First bone of a robot's index finger. Datum: knuckle axis; x across, y to the gripping side, z to the tip.

- Knuckle: a 3 x 14.6 mm shaft, fixed in this part, turns in a block 11.0 mm wide.
- Drive: an arm 3.8 mm wide, its face at y = 2.35, reaching z = 6, pushes the finger shut with up to 280 N. A blow on the back must fold the finger without moving the arm.
- Next joint, z = 32: a tongue 8.7 mm wide sweeps 7.6 mm behind a fixed 2 x 12 mm pin.
- Return spring: 5.4 mm across, at y = -3.2, from z = 10.7 to 25.6, pushing tipward with 9 N. Its flat rod, 1.2 x 3.6 mm, continues to the tongue.
- A 1.2 mm link and a flat lead run right through.
- A grip pad on a 10.6 x 10.8 x 0.6 mm plate, centred at z = 14.5, takes 49 N.
- With the finger open, the palm's cover lies 0.25 mm from the root's edge, behind and below the knuckle.

The neighbouring finger is 19.6 mm away. 1,500 a year.

Link, lead, spring and rod all run lengthwise, so the segment is a channel, open to the gripping side and with a fork at each end. I mill it from 7075 and anodise it.

The arm may push but never pull. A bar across the root, 4.8 mm wide and 2.9 mm thick, lies in front of the arm's face, and nothing lies behind it, so a blow lifts the bar away. With 280 N in the middle of the 11.1 mm fork, the bar sees about 650 N mm, or 97 MPa. That is far below what 7075 bears.

The channel is 9 mm wide, and its floor at y = -7.8 clears the tongue by 0.2 mm. A rib 1.6 mm thick seats the spring in a shallow round recess; its 3.2 mm slot lets the rod through.

The shaft and pin bores are reamed 0.02 mm under size for a press fit. From z = 9 a pocket 10.8 mm wide and 11 mm long takes the pad's plate, which closes the channel there.

The part in FreeCAD (millimetres):

```python
"""Index segment. A finger's first segment: a channel with a fork at each end. The drive's arm closes it by the bar across its root, and lets it fold away from a blow."""

import math
import FreeCAD as App
import Part
from FreeCAD import Vector

FINGERS = {
    "Index": ((-29.6, -1.0, 94.4), -7.1, -9, 11.5, 32, "Index"),
    "Middle": ((-10.0, -3.4, 98.5), -2.5, -3, 10, 37, "Long"),
    "Ring": ((10.0, -3.4, 97.5), 2.5, 3, 11, 35, "Long"),
    "Little": ((29.4, -1.2, 92.2), 7.5, 9.5, 12, 29, "Little"),
}
ROOT_EAR_R, ROOT_FORK = 4.9, 11.1
ROOT_SLOPE, ROOT_FILLET = 20, 3.1  # of the root's edge behind the knuckle, where it meets the palm's cover
MID_FORK = 9
TONGUE_R = 7.6
CHANNEL_W, CHANNEL_FLOOR, ROOT_FLOOR = MID_FORK, -TONGUE_R - 0.2, -7.2
DOG_Y, DOG_Z, CHEEK_ROOM = 2.4, (3.2, 8), 10  # the bar across the channel that the drive's arm pushes, and the room under it
GRIP_W = 10.8
GRIP_FLOOR = 3.8
GRIP_FROM = 9
GRIP_LENGTHS = {"Short": 11, "Long": 16}
PIN_D = 2
LINK_EYE_R = 1.8
SPRING_D = 5.4
HOOK_R = 3.7
HOOK_ANGLE = -120
SPRING_SEAT = -6.4
RIB = (-7, -5.4)
RIB_TOP = -0.6
RIB_SLOT_W = 3.2
SHAFT_D = 3
PRESS = 0.02
PIN_SEAT = PIN_D - PRESS
SHAFT_SEAT = SHAFT_D - PRESS
LEAD_IN = 0.3  # chamfer of every seat's mouth
DRILL_POINT = 0.3  # of its diameter


def polar(radius, angle):
    """(y, z) of a point in a limb's side view; the angle runs from Z toward Y."""
    return radius * math.sin(math.radians(angle)), radius * math.cos(math.radians(angle))


def last_before(values, s):
    """The index of the last of the rising values that is not above s."""
    return sum(v <= s for v in values) - 1


def running_length(points):
    """The length of a line of points up to each of them."""
    run = [0]
    for a, b in zip(points, points[1:]):
        run.append(run[-1] + math.dist(a, b))
    return run


def between(rows, s):
    """The row at s, on curves that pass through the given rows and never overshoot them."""
    rates = [[(v - u) / (b[0] - a[0]) for u, v in zip(a, b)] for a, b in zip(rows, rows[1:])]
    slopes = [rates[0], *([2 * p * q / (p + q) if p * q > 0 else 0 for p, q in zip(a, b)] for a, b in zip(rates, rates[1:])), rates[-1]]
    k = min(max(last_before([r[0] for r in rows], s), 0), len(rows) - 2)
    h = rows[k + 1][0] - rows[k][0]
    t = (s - rows[k][0]) / h
    return [(1 + 2 * t) * (1 - t) ** 2 * a + t * (1 - t) ** 2 * h * p + t * t * (3 - 2 * t) * b + t * t * (t - 1) * h * q
            for a, b, p, q in zip(rows[k], rows[k + 1], slopes[k], slopes[k + 1])]


def oval(turn, fullness):
    """A point on a unit superellipse: fullness 2 is a circle, 6 nearly a square."""
    c, s = math.cos(turn), math.sin(turn)
    r = (abs(c) ** fullness + abs(s) ** fullness) ** (-1 / fullness)
    return r * c, r * s


def spaced(points, count):
    """count points at even steps along a fine closed line of points."""
    run = running_length(points)
    spots = []
    for k in range(count):
        s = run[-1] * k / count
        i = last_before(run, s)
        t = (s - run[i]) / (run[i + 1] - run[i])
        spots.append(tuple(u + (v - u) * t for u, v in zip(points[i], points[i + 1])))
    return spots


def ring(points):
    """A closed smooth section."""
    curve = Part.BSplineCurve()
    curve.interpolate(Points=[Vector(*p) for p in points], PeriodicFlag=True,
                      Parameters=[float(i) for i in range(len(points) + 1)])
    return Part.Wire([curve.toShape()])


def limb(rows, count=16):
    """A finger's skin along Z through rows (z, half width, back, gripping side, widest line, two fullnesses)."""
    run = running_length([r[:2] for r in rows])
    table, sections = [(s, *r) for s, r in zip(run, rows)], []
    for k in range(count):
        _, z, half, back, front, mid, n_back, n_front = between(table, run[-1] * k / (count - 1))
        fine = []
        for i in range(241):
            turn = math.pi / 2 + i * math.pi / 120
            n, depth = (n_front, front - mid) if math.sin(turn) > 0 else (n_back, mid - back)
            u, v = oval(turn, n)
            fine.append((half * u, mid + depth * v, z))
        sections.append(ring(spaced(fine, 24)))
    return Part.makeLoft(sections, True, False, False, 8)


def slab(x, y, z):
    """A box between limits."""
    return Part.makeBox(x[1] - x[0], y[1] - y[0], z[1] - z[0], Vector(x[0], y[0], z[0]))


def pocket(x, y, z, radius):
    """A pocket that is milled along Y, with the cutter's radius in its corners."""
    room = slab(x, y, z)
    return room.makeFillet(radius, [e for e in room.Edges if e.BoundBox.YLength > 1])


def tunnel(x, y, z, radius):
    """A pocket that is milled along Z."""
    room = slab(x, y, z)
    return room.makeFillet(radius, [e for e in room.Edges if e.BoundBox.ZLength > 1])


def hole(at, along, d, depth, countersink=None):
    """A drilled hole: depth is that of the drill's point."""
    profile = [(0, 0), (d / 2, 0), (d / 2, depth - DRILL_POINT * d), (0, depth)]
    if countersink:
        profile[1:2] = [(countersink / 2, 0), (d / 2, (countersink - d) / 2)]
    outline = Part.makePolygon([Vector(r, 0, z) for r, z in profile + profile[:1]])
    drill = Part.Face(outline).revolve(Vector(0, 0, 0), Vector(0, 0, 1), 360)
    drill.Placement = App.Placement(Vector(*at), App.Rotation(Vector(0, 0, 1), Vector(*along)))
    return drill


def seat(at, along, d, depth):
    """A reamed hole with a lead-in at its mouth."""
    return hole(at, along, d, depth, countersink=round(d + 2 * LEAD_IN, 1))


def segment_rows(name):
    length = FINGERS[name][4]
    return [(-6, 7.4, -12.4, 5.3, 0.3, 3.2, 5), (4, 7.3, -11.6, 5.3, 0.3, 3.2, 5), (13, 6.95, -10.4, 5.2, 0.3, 3.2, 4.5),
            (length - 8, 6.85, -9.6, 5.1, 0.3, 3.3, 4.5), (length, 6.65, -9.2, 4.9, 0.3, 3.4, 4.5), (length + 4, 6.45, -8.3, 4.7, 0.0, 3.4, 4.5),
            (length + 6, 6.0, -7.2, 4.2, -0.8, 3.6, 4.5), (length + 7.2, 5.0, -5.8, 3.4, -1.6, 4.0, 4.5)]


SPRING_Y = round(polar(HOOK_R, HOOK_ANGLE)[0], 1)


def segment_holes(name):
    """The seats of both hinge pins, and that of the spring."""
    length = FINGERS[name][4]
    return [*(seat((-between(segment_rows(name), z)[1] - 0.05, 0, z), (1, 0, 0), d, 17) for z, d in ((0, SHAFT_SEAT), (length, PIN_SEAT))),
            hole((0, SPRING_Y, length + RIB[0]), (0, 0, 1), SPRING_D + 0.1, SPRING_SEAT - RIB[0] + DRILL_POINT * SPRING_D)]


def grip_size(name):
    return "Long" if FINGERS[name][5] == "Long" else "Short"


def side(y, z):
    """A point of the side view, on the plane that the segment is extruded from."""
    return Vector(-9, y, z)


name = "Index"
drilled = True

length, channel = FINGERS[name][4], (-CHANNEL_W / 2, CHANNEL_W / 2)

# the lower end, from its back round the ear
fillet_center = side(-ROOT_EAR_R - ROOT_FILLET, 0)
fillet_mid = fillet_center + Vector(0, *polar(ROOT_FILLET, (ROOT_SLOPE + 90) / 2))
fillet_end = fillet_center + Vector(0, *polar(ROOT_FILLET, ROOT_SLOPE))
back = fillet_end + Vector(0, *polar(14, ROOT_SLOPE - 90))

tip = Part.BSplineCurve()
tip.interpolate(Points=[side(3.6, length), side(1.2, length + 4.4), side(-3.2, length + 6.6)],
                InitialTangent=Vector(0, -0.3, 1), FinalTangent=Vector(0, -1, 0))
outline = Part.Wire([
    Part.makePolygon([side(-3.2, length + 6.6), side(back.y, length + 6.6), back, fillet_end]),
    Part.Arc(fillet_end, fillet_mid, side(-ROOT_EAR_R, 0)).toShape(),
    Part.Arc(side(-ROOT_EAR_R, 0), side(0, -ROOT_EAR_R), side(ROOT_EAR_R, 0)).toShape(),
    Part.makePolygon([side(ROOT_EAR_R, 0), side(6, 6), side(6, length - 8), side(3.6, length)]),
    tip.toShape(),
])
segment = Part.Face(outline).extrude(Vector(18, 0, 0))

for room in (slab((-ROOT_FORK / 2, ROOT_FORK / 2), (-15, 9), (-9, DOG_Z[0])),
             tunnel((-ROOT_FORK / 2, ROOT_FORK / 2), (ROOT_FLOOR, DOG_Y), (DOG_Z[0], CHEEK_ROOM), 1.6),
             pocket(channel, (CHANNEL_FLOOR, 9), (DOG_Z[1], length + RIB[0]), 1.6), pocket(channel, (RIB_TOP, 9), (DOG_Z[1], length), 1.6),
             pocket(channel, (CHANNEL_FLOOR, 9), (length + RIB[1], length + 12), 1.6),
             slab((-RIB_SLOT_W / 2, RIB_SLOT_W / 2), (SPRING_Y - LINK_EYE_R - 0.3, 9), (length + RIB[0] - 1, length)),
             pocket((-MID_FORK / 2, MID_FORK / 2), (-15, 9), (length - 2, length + 12), 2.6),
             pocket((-GRIP_W / 2, GRIP_W / 2), (GRIP_FLOOR, 9), (GRIP_FROM, GRIP_FROM + GRIP_LENGTHS[grip_size(name)]), 2)):
    segment = segment.cut(room).removeSplitter()
if drilled:
    for drill in segment_holes(name):
        segment = segment.cut(drill)

result = segment.common(limb(segment_rows(name), 30))
Part.show(result)
```
